An oil-filled steel tank, 850 × 540 mm outside, needs a piece that closes each upright corner between its lower tray and its top band. Measured from the outer corner at the tray's top edge, the band starts 520 mm up; tray and band have 4 mm walls, flush outside. Thin cooling walls are welded onto the outer faces, with their edges 42.8 mm from the corner on both sides, and the nearest fin opening begins at 64 mm. Two of the four posts also carry a lifting hook, 10 mm thick and centred 36 mm from the corner, which is welded over the top 45 mm and shares a 5.4 kN lift with the band. The joint must be oil-tight at a 32 kPa proof pressure, outdoors. The shop needs 2,400 a year.

The post has to give two thin walls something solid to be welded to, and continue the tank's faces without a step. I cut it from 4 mm S235, the same thickness as tray and band, so that the butt welds at both ends join equal walls.

One fold makes the corner, so there is no upright seam at the point where the two walls pull on each other. The bend is 4 mm inside and 8 mm outside; at each end the weld fills the small step to the square corner of tray or band.

Each leg is 51 mm wide. The cooling wall's edge lies 42.8 mm from the corner, which leaves a lap of 8.2 mm for its weld. The leg still ends 13 mm short of the nearest fin opening, so it does not block the oil. It also backs the whole thickness of the lifting hook, which reaches 41 mm from the corner. The length is the full 520 mm between tray and band.

The model, in CadQuery:

```python
"""Corner post."""

import cadquery as cq

WALL = 4
POST_LEG = 51
FIN_H = 520

result = (
    cq.Workplane("XY")
    .polyline([
        (0, 0),
        (-POST_LEG, 0),
        (-POST_LEG, -WALL),
        (-WALL, -WALL),
        (-WALL, -POST_LEG),
        (0, -POST_LEG),
    ])
    .close()
    .extrude(FIN_H)
    .edges(cq.selectors.NearestToPointSelector((0, 0, FIN_H / 2)))
    .fillet(2 * WALL)
    .edges(cq.selectors.NearestToPointSelector((-WALL, -WALL, FIN_H / 2)))
    .fillet(WALL)
)
```
